This cover closes a greased gearbox at z = 34.7 (mm, z from the floor, x right and y forward from the upright shaft), where the case offers four 1.85 pilot holes in spigots 3.8 across and 0.6 high at (0, 14.4), (13, -6.2), (-34, -8) and (-9, -26.6). It guides a 2.0 pivot at the origin and a 2.6 journal at (-4.95, -13), and holds a fixed, knurled 1.8 pin at (4.95, -13), pressed in with up to 260 N above a case post that ends at z = 30.9. It also holds down a motor 20 wide, reaching from x = -16.2 to -41.2 on the axis y = -20.5, z = 29.8, with its top flat at z = 37.3 and a 10 mm end boss 2 long; gears 11 across turn at 400 rpm from z = 36.5 up round journal and pin, and 200,000 covers are needed yearly.

Shafts turn directly in this cover, so it is moulded in nylon, which runs well on greased steel. The plate is 1.2 mm thick. The bearing holes have 0.2 mm of play, and bosses lengthen them to 1.9 mm at the pivot and about 1.5 at the journal, where the boss ends 0.25 mm below the gear.

The fixed pin gets a 1.72 mm hole in a boss 5.4 mm long. The boss reaches down to z = 31, 0.1 mm above the case's post. Under the press the plate gives by that much and the post takes the force, which the thin plate alone would not bear.

A hump over the motor bears on its top flat, and a 10.4 mm relief leaves the end boss free. Four lugs take 2.3 mm screws; their recesses fit over the spigots with 0.2 mm of play and locate the cover. The lug nearest the pin's gear clears its teeth by 1.8 mm. All features come out in a straight pull.

The part in CadQuery (millimetres):

```python
"""Gearbox cover."""

from math import radians, sqrt, tan
import cadquery as cq

THIN = 1.2
DRAFT = 0.7
TAPER = tan(radians(DRAFT))
TIGHT = 0.08
PLAY = 0.2
CLEAR = 2.6
BOSS = 4.6
LUG = 6.4
SPIGOT = 3.8
SPIGOT_H = 0.6
LAY_D = 2.6
PIVOT_D = 2
MODULE = 0.5
WHEEL_TEETH = 20
PINION_TEETH = 14
OUTPUT_TEETH = 42
TAKE_OFF_TEETH = 20
WORM_D = 5
CLOSER = PLAY / 2
TAKE_OFF_X = (MODULE * TAKE_OFF_TEETH - CLOSER) / 2
LAY_AT = (-TAKE_OFF_X, -sqrt((MODULE * (PINION_TEETH + OUTPUT_TEETH) / 2 - CLOSER) ** 2 - TAKE_OFF_X**2))
PIN_AT = (TAKE_OFF_X, LAY_AT[1])
WORM_Y, WORM_Z = LAY_AT[1] - (MODULE * WHEEL_TEETH + WORM_D) / 2, 29.8
BOX_TOP_Z = 34.7
CHAMBER_R = 12
OUTPUT_Z = 31.7
TAKE_OFF_Z = 36.5
TAKE_OFF_SEAT_D = 1.8
PIN_BOSS_Z = TAKE_OFF_Z - 0.1
COVER_SEAT_Z = BOX_TOP_Z + 1.9
PIN_FOOT_Z = OUTPUT_Z - 0.7
COVER_SCREWS = [(0, 14.4), (13, -6.2), (-34, -8), (-9, -26.6)]
MOTOR_X = -16.2
MOTOR_L = 25
MOTOR_D = 20
MOTOR_FLATS = 15
MOTOR_TAIL_D, MOTOR_TAIL_L = 10, 2  # boss on the end cap of a 130-size motor


def turned(profile, spots=((0, 0),)):
    """An (r, z) profile, revolved about an upright axis at each spot."""
    solid = cq.Workplane("XZ").polyline(profile).close().revolve(360, (0, 0), (0, 1)).val()
    return cq.Workplane("XY").pushPoints(spots).eachpoint(lambda loc: solid.moved(loc))


def posts(d, z0, z1, spots=((0, 0),)):
    """Round posts, d across at their free end z1."""
    return turned([(0, z0), (d / 2 + abs(z1 - z0) * TAPER, z0), (d / 2, z1), (0, z1)], spots)


def bores(d, z0, z1, spots=((0, 0),), lead=0.25):
    """Pin holes from their mouth z0, which has a lead-in, to z1."""
    step = lead if z1 > z0 else -lead
    mouth = [(d / 2 + lead, z0), (d / 2, z0 + step)] if lead else [(d / 2, z0)]
    return turned([(0, z0), *mouth, (d / 2, z1), (0, z1)], spots)


def chamber(grow):
    """Plan of the room round the gears."""
    rear, left, right = WORM_Y - WORM_D / 2 - 1.3 - grow, MOTOR_X + 1.4 - grow, PIN_AT[0] + 4 + grow
    front = -4 + grow
    room = (
        cq.Workplane("XY", origin=((left + right) / 2, (rear + front) / 2, BOX_TOP_Z))
        .rect(right - left, front - rear)
        .extrude(THIN)
        .edges("|Z and >X and <Y")
        .fillet(6 + grow)
    )
    return cq.Workplane("XY", origin=(0, 0, BOX_TOP_Z)).circle(CHAMBER_R + grow).extrude(THIN).union(room)


def motor_bay(grow):
    return (
        cq.Workplane("XY", origin=(MOTOR_X - MOTOR_L / 2, WORM_Y, BOX_TOP_Z))
        .rect(MOTOR_L + 0.3 + 2 * grow, MOTOR_D + 0.4 + 2 * grow)
        .extrude(THIN)
    )


def motor_tail_relief():
    """Room in case and cover for the boss on the motor's end cap."""
    return (
        cq.Workplane("YZ", origin=(MOTOR_X - MOTOR_L - MOTOR_TAIL_L, WORM_Y, WORM_Z))
        .circle(MOTOR_TAIL_D / 2 + PLAY)
        .extrude(MOTOR_TAIL_L)
    )


def make_gearbox_cover():
    motor_top = WORM_Z + MOTOR_FLATS / 2
    # hump that clamps the motor
    hump = (
        cq.Workplane("XY", origin=(MOTOR_X - MOTOR_L / 2, WORM_Y, BOX_TOP_Z + THIN))
        .placeSketch(cq.Sketch().rect(MOTOR_L + 2.7, MOTOR_D + 0.6).vertices().fillet(1))
        .extrude(motor_top - BOX_TOP_Z, taper=DRAFT)
    )
    hollow = (
        cq.Workplane("XY", origin=(MOTOR_X - MOTOR_L / 2, WORM_Y, BOX_TOP_Z))
        .rect(MOTOR_L + 0.3, MOTOR_D - 1.8)
        .extrude(motor_top - BOX_TOP_Z, taper=DRAFT)
    )
    return (
        chamber(THIN + 0.1)
        .union(motor_bay(THIN + 0.1))
        .union(posts(LUG, BOX_TOP_Z, COVER_SEAT_Z, COVER_SCREWS))
        .union(hump)
        .cut(hollow)
        .cut(motor_tail_relief())
        .cut(bores(SPIGOT + PLAY, BOX_TOP_Z, BOX_TOP_Z + SPIGOT_H + 0.1, COVER_SCREWS, 0.15))
        .cut(bores(CLEAR, COVER_SEAT_Z, BOX_TOP_Z, COVER_SCREWS, 0))
        .union(posts(LAY_D + 2.6, BOX_TOP_Z + THIN, TAKE_OFF_Z - 0.25, [LAY_AT]))
        .union(posts(LAY_D + 2.6, BOX_TOP_Z + THIN, PIN_BOSS_Z, [PIN_AT]))
        .union(posts(BOSS, BOX_TOP_Z + THIN, COVER_SEAT_Z))
        .union(posts(BOSS, BOX_TOP_Z, PIN_FOOT_Z, [PIN_AT]))
        .cut(bores(PIVOT_D + PLAY, BOX_TOP_Z, COVER_SEAT_Z))
        .cut(bores(LAY_D + PLAY, BOX_TOP_Z, TAKE_OFF_Z, [LAY_AT]))
        .cut(bores(TAKE_OFF_SEAT_D - TIGHT, PIN_BOSS_Z, OUTPUT_Z - 1, [PIN_AT], 0.15))
    )


result = make_gearbox_cover()
```
